- Datum: pelvis centre; −y forward, z up. Hip centres lie at (±134, 0, −54).
- Covers the front of a humanoid's pelvis, the side that people face.
- Frame behind it: flat, front face at y = −53.5. No screw heads may show in the middle of the front.
- Back shell: meets it at y = 0. Screws come through it from behind at (±66, 84) and (0, −24), with 6 mm spigots reaching y = −1.7. It also offers M3 threads on tabs at (±107, −6, 59), whose faces slope down outward at 49°.
- Waist collar above: its lower edge runs through (0, 70), (±50, 92) and (±100, 106) in x and z.
- Hip bands: 64 mm radius, about axes that rise inward at 45° from the hip centres, 60 to 85 mm from them. Their inner edges have 26 mm corners.
- Wiped daily; 100 a year.

With no heads allowed in the middle of the front, this shell hangs on the back shell and not on the frame. Three screws come from behind into brass inserts. The long slopes toward the hips would gape, so each has one visible screw, through a 4 mm boss onto the back shell's tab.

The skin fans out from the middle to both hips, where its ends are nearly round to suit the bands. It reaches 69 mm forward in the middle and 63 mm at the hips. The 2 mm wall therefore clears the frame by about 13 mm in the middle.

At each hip, tongues run on into the band's round corners with a 0.4 mm gap. The same gap follows the collar's curved edge.

A mould for this fanned shape would be spread over only 100 pieces a year. Powder-printed PA12, painted, needs none.

The model, in build123d:

```python
"""Pelvis front shell."""

import math
from functools import cache
from build123d import *

HIP_X, HIP_Z, HIP_SLANT = 134, -54, 45
WAIST_YAW_Z = 116
ROLL_OFFSET = 59  # from the hip's centre to the output face of the pitch drive, which lies inside the hip band
CLEARANCE = {2: 2.4, 2.5: 2.9, 3: 3.4, 4: 4.5, 6: 6.6}
COUNTERBORE = {2: 4.5, 2.5: 5, 3: 6, 4: 8}
MOUNT_SPAN = 100
PELVIS_PLATE = 5
REBATE = 1.5
WALL = 2
SEAM = 0.4
POST = 9
POST_FLOOR = 3
POST_PILOT = 1.5
PELVIS_ROWS = [(0, 172, 0, -37, 69, 80, 3.4), (40, 160, 4.6, -37, 68.5, 79, 3.2), (70, 122, 10, -37, 67, 75, 2.9),
               (90, 87, 17, -37, 65, 69, 2.6), (104, 67, 23, -37.5, 64, 65, 2.4), (118.5, 50.6, 29.4, -38.5, 63, 63, 2.3)]
COLLAR_EDGE = [(0, 70), (25, 75), (50, 92), (70, 104), (100, 106)]
BAND = 64.2
BAND_WIDTH = 26
BAND_CORNER = 26  # seen from the front, a hip band's inner edge curves away at both ends
LAP_AT = (109, 61)
LAP_TILT = 49
LAP_Y = 6
LAP_BOSS = 4
PELVIS_FIXINGS, PELVIS_TIES = [(-20, 95), (20, 95)], [(-66, 84), (66, 84), (0, -24)]
X, Y, Z = Vector(1, 0, 0), Vector(0, 1, 0), Vector(0, 0, 1)
FLIP = Rot(180, 0, 0)
ON_BASE = (Align.CENTER, Align.CENTER, Align.MIN)


def at(x, y, z, up=Z, x_dir=None):
    """A place whose z axis points along up."""
    return Plane((x, y, z), x_dir=x_dir or (Y if abs(Vector(up).X) > 0.99 else X), z_dir=up).location


def front(y):
    """The plane of x and z at y; it extrudes forward."""
    return Plane.XZ.offset(-y)


def polar(radius, angle):
    return radius * math.cos(math.radians(angle)), radius * math.sin(math.radians(angle))


def patch(x0, x1, y0, y1, radius=0, mode=Mode.ADD):
    with Locations(((x0 + x1) / 2, (y0 + y1) / 2)):
        size = abs(x1 - x0), abs(y1 - y0)
        RectangleRounded(*size, radius, mode=mode) if radius else Rectangle(*size, mode=mode)


def half_section(steps):
    """Radius and z round a turned section, from (diameter, z) or (diameter, z, chamfer) at each corner."""
    points = []
    for k, (d, z, *chamfered) in enumerate(steps):
        here = Vector(d / 2, z)
        for other in (steps[k - 1], steps[(k + 1) % len(steps)]) if chamfered else ():
            points.append(here + (Vector(other[0] / 2, other[1]) - here).normalized() * chamfered[0])
        points += [] if chamfered else [here]
    return [(p.X, p.Y) for p in points]


def turned(steps):
    """The solid of a turned section."""
    return Solid.revolve(Face(Wire.make_polygon([(r, 0, z) for r, z in half_section(steps)])), 360, Axis.Z)


def cut_at(places, tool):
    with Locations(*places):
        add(tool, mode=Mode.SUBTRACT)


def drilled(places, d, depth):
    cut_at(places, turned([(0, 0), (d, 0), (d, -depth), (0, -depth)]))


def screw_holes(places, d, depth, sunk=0):
    """Clearance holes, counterbored by sunk."""
    mouth = [(COUNTERBORE[d], 0), (COUNTERBORE[d], -sunk)] if sunk else []
    cut_at(places, turned([(0, 0), *mouth, (CLEARANCE[d], -sunk), (CLEARANCE[d], -depth), (0, -depth)]))


def hip_centre(s):
    """The hip's centre in the pelvis, with z toward the pitch drive."""
    return Pos(s * HIP_X, 0, HIP_Z) * Rot(0, -s * (90 - HIP_SLANT), 0)


PITCH_DRIVE = Pos(Z=ROLL_OFFSET) * FLIP  # from the hip's centre
PELVIS_DRIVES = [Pos(Z=WAIST_YAW_Z), hip_centre(1) * PITCH_DRIVE, hip_centre(-1) * PITCH_DRIVE]
PELVIS_FACE = MOUNT_SPAN / 2 - REBATE + PELVIS_PLATE
RIM = [360 * k / 32 for k in range(32)]


def rim(half, ahead, behind, fullness):
    """Points round a superellipse."""
    points = []
    for c, s in (polar(1, a) for a in RIM):
        scale = (abs(c) ** fullness + abs(s) ** fullness) ** (-1 / fullness)
        points.append((half * c * scale, (behind if s > 0 else ahead) * s * scale))
    return points


def closed_curve(points):
    return Wire([Edge.make_spline([Vector(*p) for p in points], periodic=True, parameters=list(range(len(points) + 1)))])


def four_arcs(points):
    """The same curve in quarters, for lofts whose sections fan out."""
    n, way = len(points) // 4, lambda k: (points[(k + 1) % len(points)] - points[k - 1]) / 2
    return Wire([Edge.make_spline([*points, points[0]][k:k + n + 1], [way(k), way(k + n)], parameters=list(range(n + 1)), scale=False) for k in range(0, 4 * n, n)])


def even(rows, count):
    """Rows at even steps, on curves that pass through the given ones and never overshoot them."""
    steps = [math.hypot(b[0] - a[0], max(abs(v - u) for u, v in zip(a[1:-1], b[1:-1]))) for a, b in zip(rows, rows[1:])]
    rates = [[(v - u) / h for u, v in zip(a, b)] for a, b, h in zip(rows, rows[1:], steps)]
    slopes = [rates[0], *([2 * p * q / (p + q) if p * q > 0 else 0 for p, q in zip(a, b)] for a, b in zip(rates, rates[1:])), rates[-1]]
    out = []
    for i in range(count):
        s, k = i * sum(steps) / (count - 1), 0
        while k < len(steps) - 1 and s > steps[k]:
            s, k = s - steps[k], k + 1
        t, h = s / steps[k], steps[k]
        out.append([(1 + 2 * t) * (1 - t) ** 2 * a + t * (1 - t) ** 2 * h * p + t * t * (3 - 2 * t) * b + t * t * (t - 1) * h * q
                    for a, b, p, q in zip(rows[k], rows[k + 1], slopes[k], slopes[k + 1])])
    return out


def skin(grid, shut=(False, False), curve=closed_curve):
    """The outer body through rings of points, and the room inside its wall."""
    middle = lambda ring: sum(ring, Vector()) / len(ring)
    inner = []
    for i, ring in enumerate(grid):
        before, after = grid[max(i - 1, 0)], grid[min(i + 1, len(grid) - 1)]
        normals = [(ring[(k + 1) % len(ring)] - ring[k - 1]).cross(after[k] - before[k]).normalized() for k in range(len(ring))]
        way = math.copysign(1, normals[0].dot(ring[0] - middle(ring)))
        inner.append([p - n * way * WALL for p, n in zip(ring, normals)])
    for end, is_shut in zip((0, -1), shut):
        ring, centre = grid[end], middle(grid[end])
        out = (ring[0] - centre).cross(ring[8] - centre).normalized()
        out *= math.copysign(1, out.dot(centre - middle(grid[2 if end == 0 else -3])))
        stop = out.dot(centre) + (-WALL if is_shut else 0)
        last = [p + out * (stop - out.dot(p)) for p in inner.pop(end)]
        while is_shut and max(out.dot(p) for p in inner[end]) > stop - 0.1:
            last = [p + out * (stop - out.dot(p)) for p in inner.pop(end)]
        inner.insert(0 if end == 0 else len(inner), last)
    return tuple(Solid.make_loft([curve(ring) for ring in g]) for g in (grid, inner))


def behind(spots, y=0, way=1):
    """Places for screws that come from behind (way 1) or from the front (way -1)."""
    return [at(x, y, z, Y * way) for x, z in spots]


def both_ways(places):
    """One post right across the room for each tie."""
    return [p * Pos(Z=-150) for p in places]


def hollow(outer, room, posts=(), length=300):
    """A shell, with posts that run from their places out to its wall. It is open where body and room end in one plane."""
    room = room.cut(*[place * Solid.make_cylinder(POST / 2, length) for place in posts]) if posts else room
    flat = lambda body: body.faces().filter_by(GeomType.PLANE)
    mouths = [(a, b) for a in flat(outer) for b in flat(room) if all(abs((Vector(v) - a.center()).dot(a.normal_at())) < 1e-3 for v in (*b.vertices(), b.center())) and (a.center() - b.center()).length < 10]
    walls = [f for f in (*outer.faces(), *room.faces()) if not any(f.is_same(end) for mouth in mouths for end in mouth)]
    add(Solid(Shell(walls + [Face(a.outer_wire(), [b.outer_wire()]) for a, b in mouths])) if mouths else outer.cut(room))


def keep_half(way, plane=Plane.ZX):
    split(bisect_by=plane.offset(way * SEAM / 2), keep=Keep.TOP if way > 0 else Keep.BOTTOM)


TIE_SEAT = -SEAM / 2 - POST_PILOT  # where the two posts of a tie meet


def insert_holes(places):
    cut_at(places, turned([(0, 1), (4, 1), (4, -5), (3.2, -5), (3.2, -7), (0, -7)]))


def tie_sockets(places):
    drilled(places, 6.3, -TIE_SEAT)
    insert_holes([p * Pos(Z=TIE_SEAT) for p in places])


def through_y(sketch, y0=-150, y1=150):
    return extrude(front(y1) * sketch, amount=y1 - y0, dir=(0, -1, 0), mode=Mode.PRIVATE)


def edge_region(points, top, grow=0):
    """What lies above a curve that is given by its right half, moved out by grow."""
    curve = Edge.make_spline([Vector(*p) for p in [*[(-x, z) for x, z in points[:0:-1]], *points]])
    moved = [curve.position_at(t / 40) - curve.tangent_at(t / 40).cross(-Z) * grow for t in range(41)]
    a, b = moved[0], moved[-1]
    return Face(Wire([Edge.make_spline(moved), *Wire.make_polygon([b, (b.X, top), (a.X, top), a], close=False).edges()]))


@cache
def pelvis_skin():
    rows = [*[(-r[0], r[1], -r[2], *r[3:]) for r in PELVIS_ROWS[:0:-1]], *PELVIS_ROWS]
    grid = []
    for top_x, top_z, low_x, low_z, ahead, back, fullness in even(rows, 25):
        centre, up = Vector(top_x + low_x, 0, top_z + low_z) / 2, Vector(top_x - low_x, 0, top_z - low_z) / 2
        grid.append([centre + up * u + Y * v for u, v in rim(1, ahead, back, fullness)])
    return skin(grid, curve=four_arcs)


def band_outline(grow=0):
    """A hip band seen along y, in its drive's frame."""
    with BuildSketch(mode=Mode.PRIVATE) as outline:
        patch(-BAND - 1 - grow, BAND + 1 + grow, SEAM - BAND_WIDTH - grow, 2 * BAND_CORNER, BAND_CORNER + grow)
    return through_y(outline.sketch)


def lap_seats(y):
    return [Pos(s * LAP_AT[0], y, LAP_AT[1]) * Rot(Y=s * LAP_TILT) * Pos(Z=-POST_FLOOR) for s in (1, -1)]


@cache
def pelvis_shell():
    with BuildPart() as part:
        hollow(*pelvis_skin(), both_ways(behind(PELVIS_TIES)) + behind(PELVIS_FIXINGS, PELVIS_FACE))
        for place in PELVIS_DRIVES[1:]:  # tongues fill the band's round corners
            way = place.z_axis.direction
            mouth = part.faces().filter_by(GeomType.PLANE).sort_by(Axis((0, 0, 0), way))[-1]
            add(Solid.extrude(mouth, way * BAND_WIDTH) - place * band_outline(SEAM))
        add(through_y(edge_region(COLLAR_EDGE, 200, SEAM)), mode=Mode.SUBTRACT)
    return part.part


with BuildPart() as part:
    add(pelvis_shell())
    keep_half(-1)
    tie_sockets(behind(PELVIS_TIES))
    with Locations(*lap_seats(-LAP_Y)):
        Cylinder(POST / 2, LAP_BOSS, align=ON_BASE)
    screw_holes([p * Pos(Z=LAP_BOSS) for p in lap_seats(-LAP_Y)], 3, LAP_BOSS)

result = part.part
```
